- Presses a motor bearing's outer ring into its seat in an aluminium plate, so that the bearing can take thrust both ways.
- Datum: the shaft's axis and the bearing's exposed face.
- The bearing is Ø42 outside; its outer ring is 1.5 mm wide in the radial direction. Inner ring and shield must stay free.
- The bearing stands 0.2 mm out of the plate, whose hub is Ø53.
- Three M2 × 8 screws come through the plate on a 24 mm radius, 120° apart. Their tips end 1.5 mm beyond the datum.
- The spinning rotor, with the shaft's flange inside it, fills Ø33 to Ø62 from 2 mm beyond the datum.
- Thrust: 120 N at most.
- Dry, inside a closed joint.
- 12,000 a year.

Only 2 mm lies between bearing and rotor, so the clamp must be a thin flat ring that needs no nuts. Mild steel sheet of 1.52 mm leaves a 0.48 mm running gap, and the screw tips end flush with its face.

At 12,000 a year a blanking die pays. The ring is blanked, tapped and blackened.

The bore is Ø39, so the ring covers just the 1.5 mm of the bearing's outer ring and leaves the shield free. The outside is Ø53, the same as the hub, which puts 1.5 mm of metal outside each M2 thread.

The threads go right through. At 0.4 mm pitch, 1.52 mm gives nearly four turns, and each screw carries only 120/3 = 40 N of thrust on top of its preload. Steel holds such a short thread better than aluminium would.

CAD program (CadQuery, mm):

```python
"""Large bearing clamp. It clamps the rear bearing's outer ring to the plate's lip, so that this bearing takes the gear's thrust (120 N at most) both ways.
Here z = 0 is the ring's face toward the rotor; the bearing's exposed face, the brief's datum, lies at z = 1.52."""

import cadquery as cq

CLAMP_T = 1.52

bearing_r = 21
clamp_pcr = 24
pin = (31.5, 180)
clamp_bore, clamp_r = bearing_r - 1.5, clamp_pcr + 2.5

ring = (
    cq.Workplane("XY")
    .circle(clamp_r)
    .circle(clamp_bore)
    .extrude(CLAMP_T)
    .faces(">Z")
    .workplane(origin=(0, 0, CLAMP_T))
    .polarArray(clamp_pcr, pin[1] + 60, 360, 3)
    .hole(2)
)

result = ring
```
